Each of the breaker's three cast resin poles is open at the top, where a core has left deep pockets. We need a cap that keeps dust and dropped screws out of them.

Take the pole's top face as zero. The mouth is 136 in diameter and 21 deep, closing slightly downward; the rim outside is 152. On two opposite flanks the pole has a notch 8 wide and 20 deep, cut in to 73 from the axis. These notches must be filled and should keep the cap from turning. There are 20 mm free above.

The cap sits in the field of a 12 kV conductor, so no metal, and it must not feed a flame. It carries no load and need not come off again. 3,600 a year.

No metal and no flame point to a flame-retardant polycarbonate, and 3,600 a year justify a mould. The cap is a 2.5 mm disc, 152 across to match the pole's rim, standing 10 high. A ring below it goes 5 mm into the mouth with about 0.2 of room a side, which takes the adhesive; a small shoulder on the ring rests on the pole's top face.

Two tabs, 7.2 wide and 2 thick, hang 18 deep in the 8 mm notches. They fill them and fix the cap's angle. The outer lip ends 5.5 above the pole, so the mould can part under it, with the gate there too. The ring's walls have a little draft, and corners inside are rounded by 0.7.

The part in CadQuery (millimetres):

```python
"""Pole cap."""

import cadquery as cq

POLE_R = 75
CAP_H = 10
CAP_LIP = 4.5
CAP_SEAT_R = 68
RIM_R = POLE_R + 1
CAP_TAB_W = 8
CAP_TAB_L = 20
CAP_WALL = 2.5
CAP_SPIGOT = 5
DRAFT = 0.6

r, seat, wall, lip, spigot, tab = RIM_R, CAP_SEAT_R - 0.1, CAP_WALL, CAP_LIP, CAP_SPIGOT, CAP_TAB_L - 2
under, rim = CAP_H - wall, CAP_H - lip

profile = (
    cq.Sketch()
    .polygon([
        (0, CAP_H), (r, CAP_H), (r, rim), (r - 2.2, rim), (r - 2.3, under), (seat + 0.6, under), (seat + 0.5, 0), (seat - 0.1, 0),
        (seat - 0.2, -spigot), (seat - 1.6, -spigot), (seat - 1.8, under), (0, under), (0, CAP_H),
    ])
    .vertices(">X and >Y")
    .fillet(2.5)
    .reset()
    .vertices(cq.selectors.BoxSelector((seat - 5, under - 0.1, -1), (r - 1, under + 0.1, 1)))
    .fillet(0.7)
    .reset()
)
cap = cq.Workplane("YZ").placeSketch(profile).revolve(360, (0, 0, 0), (0, 1, 0))

# tabs that lie in the body's notches
tabs = (
    cq.Workplane("XY", origin=(0, 0, rim))
    .workplane(invert=True)
    .pushPoints([(-(r - 1.1), 0), (r - 1.1, 0)])
    .rect(2, CAP_TAB_W - 0.8)
    .extrude(rim + tab, taper=DRAFT)
)

result = cap.union(tabs)
```
